- Shelf for two electronic units under a drone's battery tray. Either unit must come off without disturbing the other.
- Datum: the middle of the shelf; x right as seen from the front, y to the rear.
- Hangs 44 mm under the tray from four M3 spacers at x = ±68.5, y = ±51.
- Video encoder on top: 70 x 76 x 28 mm, 130 g, centred at (28, 22). M3 threads in its base at x = 2 and 54, y = 10 and 46.
- Link computer underneath: 86 x 58 x 20 mm, 75 g, centred at (18, -32). M3 threads in its top at x = -12 and 48, y = -52 and -24.
- Each unit gives off 5 W.
- A 2.5 mm lead rises through the shelf's level at (-60, -8). Others pass outside, from x = 83; keep within 80 mm either side.
- Three times the weight in a hard landing; outdoor air. 60 a year.

Two units of 205 g in all make only 6 N in the hard landing, so strength doesn't decide this shelf. Hole positions, cooling and weight do. I rout it from 2 mm phenolic laminate, 150 x 136 mm, which surrounds the four spacers and leaves 5 mm inside the side limit.

One unit on each face keeps the shelf short. All their screws go in from the opposite face, and each set of holes lies clear of the other unit's case, so a short hex key reaches every head with both units in place.

Three windows take out over a third of the plate. One of 38 x 52 mm lies under the encoder and one of 46 x 32 mm over the computer, so air reaches the faces that would otherwise lie against laminate. Both lie between the left and right screws of their unit, with over 5 mm of material between hole and window. The third, 46 x 92 mm on the left, lets the rising lead through.

The model, in CadQuery:

```python
"""Equipment deck."""

import cadquery as cq

M3_CLEAR = 3.4
DECK, DECK_T, DECK_POST = (150, 136), 2, (68.5, 51)
ENCODER_AT = (28, 22)
ENCODER_HOLES = [(-26, -12), (26, -12), (-26, 24), (26, 24)]
COMPUTER_AT = (18, -32)
COMPUTER_HOLES = [(-30, -20), (30, -20), (-30, 8), (30, 8)]
DECK_WINDOWS = [(-42, 4, 46, 92), (28, 28, 38, 52), (18, -40, 46, 32)]  # centre and size
DECK_POSTS = [(x * DECK_POST[0], y * DECK_POST[1]) for x in (-1, 1) for y in (-1, 1)]
ENCODER_SCREWS = [(ENCODER_AT[0] + x, ENCODER_AT[1] + y) for x, y in ENCODER_HOLES]
COMPUTER_SCREWS = [(COMPUTER_AT[0] + x, COMPUTER_AT[1] + y) for x, y in COMPUTER_HOLES]

deck = (
    cq.Workplane("XY")
    .box(*DECK, DECK_T, centered=(True, True, False))
    .edges("|Z")
    .fillet(6)
)

for x, y, wide, long in DECK_WINDOWS:
    window = (
        cq.Workplane("XY")
        .box(wide, long, DECK_T, centered=(True, True, False))
        .edges("|Z")
        .fillet(8)
        .translate((x, y, 0))
    )
    deck = deck.cut(window)

deck = (
    deck.faces(">Z")
    .workplane(origin=(0, 0, DECK_T))
    .pushPoints(DECK_POSTS + ENCODER_SCREWS + COMPUTER_SCREWS)
    .hole(M3_CLEAR)
)

result = deck
```
